- Sits under the fan in a nitriding furnace's lid. It keeps the gas drawn up from the load apart from the gas thrown outward, which must go down outside a guide cylinder.
- Datum: the shoulders of three hanging studs, height 0, which bear on its upper face. Studs: M12, shoulder 20 mm, on radius 300 at 30°, 150° and 270°.
- Impeller: 350 mm across. The blades' lower edges run at height 7 mm, from radius 110 to 171.
- Guide cylinder: bore 984 mm, outside 990 mm, or 1003 mm over the band round its top, top edge at −43 mm. Eight fins rise from that edge; their inner sides slope outward from radius 492 there to 545 at height 23 mm.
- Retort round it: 1100 mm bore. It passes through this mouth with the lid.
- A 10 mm temperature probe passes down at radius 300, at 180°.
- Ammonia gas, 650 °C, at 1420 rpm of the fan.
- Quantity: 25 a year.

Two gaps decide how much gas short-circuits: one at the impeller, one at the guide cylinder.

At the impeller the sheet is flat and runs 7 mm under the blades. Its 240 mm eye leaves the blades' inlet open, and the sheet covers them from radius 120 outward, so thrown gas can't drop straight back.

At the guide cylinder a flat sheet would leave a gap of 40 mm. From radius 330 the sheet therefore slopes down by 30 mm to its 981 mm rim, which ends 10 mm above the guide's edge and just inside its bore. The returning gas then falls outside the guide. The cone also stiffens what is only 3 mm of sheet, about 17 kg.

I have it spun from 316 sheet, the retort's steel; a press tool wouldn't pay at 25 a year. At 650 °C it is strong enough to carry itself, but the ammonia slowly nitrides it and makes it brittle. It must therefore be looked over for cracks when the lid is open and cold, and replaced once it has any. The holes are drilled after spinning, so that they keep their places. Those for the studs are 14 mm, with 1 mm of play all round for uneven heating. The probe's is 20 mm.

The part in FreeCAD (millimetres):

```python
"""Deflector. z = 0 is the underside of its flat; the studs' shoulders, height 0 in the brief, bear on the upper face at z = 3.04."""

import math
import FreeCAD as App
import Part
from FreeCAD import Vector

T3 = 3.04
CLEAR = {5: 5.5, 6: 6.6, 8: 9, 10: 11, 12: 14, 16: 18, 20: 24}
DEFLECTOR_PROBE_HOLE = 20
DEFLECTOR_EYE = 240
DEFLECTOR_FLAT_R = 330
DEFLECTOR_D = 980
DEFLECTOR_DROP = 30
STUD_R = 300
STUD_AZ = (30, 150, 270)
LOAD_PROBE_AT = (-300, 0)


def radial(azimuth):
    angle = math.radians(azimuth)
    return Vector(math.cos(angle), math.sin(angle), 0)


def drill_at(shape, d, places, depth):
    return shape.cut([Part.makeCylinder(d / 2, depth, Vector(*place)) for place in places])


def turned(*profile):
    """A piece turned about z from (radius, z) points."""
    points = [Vector(r, 0, z) for r, z in profile]
    face = Part.Face(Part.makePolygon(points + points[:1]))
    return face.revolve(Vector(0, 0, 0), Vector(0, 0, 1), 360)


STUDS = [radial(azimuth) * STUD_R for azimuth in STUD_AZ]

rim = DEFLECTOR_D / 2
slope = math.atan2(DEFLECTOR_DROP, rim - DEFLECTOR_FLAT_R)
part = turned((DEFLECTOR_EYE / 2, 0), (DEFLECTOR_FLAT_R, 0), (rim, -DEFLECTOR_DROP),
              (rim + T3 * math.sin(slope), T3 * math.cos(slope) - DEFLECTOR_DROP),
              (DEFLECTOR_FLAT_R + T3 * math.tan(slope / 2), T3), (DEFLECTOR_EYE / 2, T3))
part = drill_at(part, CLEAR[12], STUDS, T3)
part = drill_at(part, DEFLECTOR_PROBE_HOLE, [LOAD_PROBE_AT], T3)

result = part
Part.show(result)
```
